At the end of a panel-stacking line, a guard is hooked onto the line's end frame. This part gives it an eye.

1. It is fixed for good on the flat top of a steel cross tube, 63.5 mm wide, whose corners have a 6.35 mm radius.
2. A loose upright guard pin, 40 mm across, drops in from above. Its axis stands 128 mm outside the tube's outer face.
3. The guard may rest on the eye with 300 N.
4. Indoors, with sawdust; people walk past the end.
5. Twelve a year.

A flat plate welded on the tube does this job without a bend. It is laser-cut from 6.35 mm S235, 250 × 110 mm.

The hole is 45 mm, so the 40 mm pin drops in with 5 mm of play. About 42 mm of the plate's length lies over the tube, and 35 mm of that rests on its flat for the weld.

The plate is a cantilever from the edge of the tube's flat, 6 mm inside its outer face: 300 N × 134 mm / (110 × 6.35² / 6) = 54 MPa, well inside S235. Beyond the hole, 57 mm of plate remains. The corners have a 10 mm radius because people pass them.

The part in OpenSCAD (millimetres):

```openscad
// End frame lug. x runs from its free end toward the tube, whose outer face is at x = 208; the underside, z = 0, lies on the tube.

$fn = 96;

eps = 0.01;

LIGHT = 6.35;
length = 250;
width = 110;
corner_radius = 10;
hole_d = 45;
hole_x = 80;

// A flat piece of sheet or plate, lying on z = 0.
module blank(thickness) {
    linear_extrude(thickness)
        children();
}

difference() {
    blank(LIGHT)
        translate([0, -width / 2])
            offset(r = corner_radius)
                offset(delta = -corner_radius)
                    square([length, width]);

    translate([hole_x, 0, -eps])
        cylinder(d = hole_d, h = LIGHT + 2 * eps);
}
```
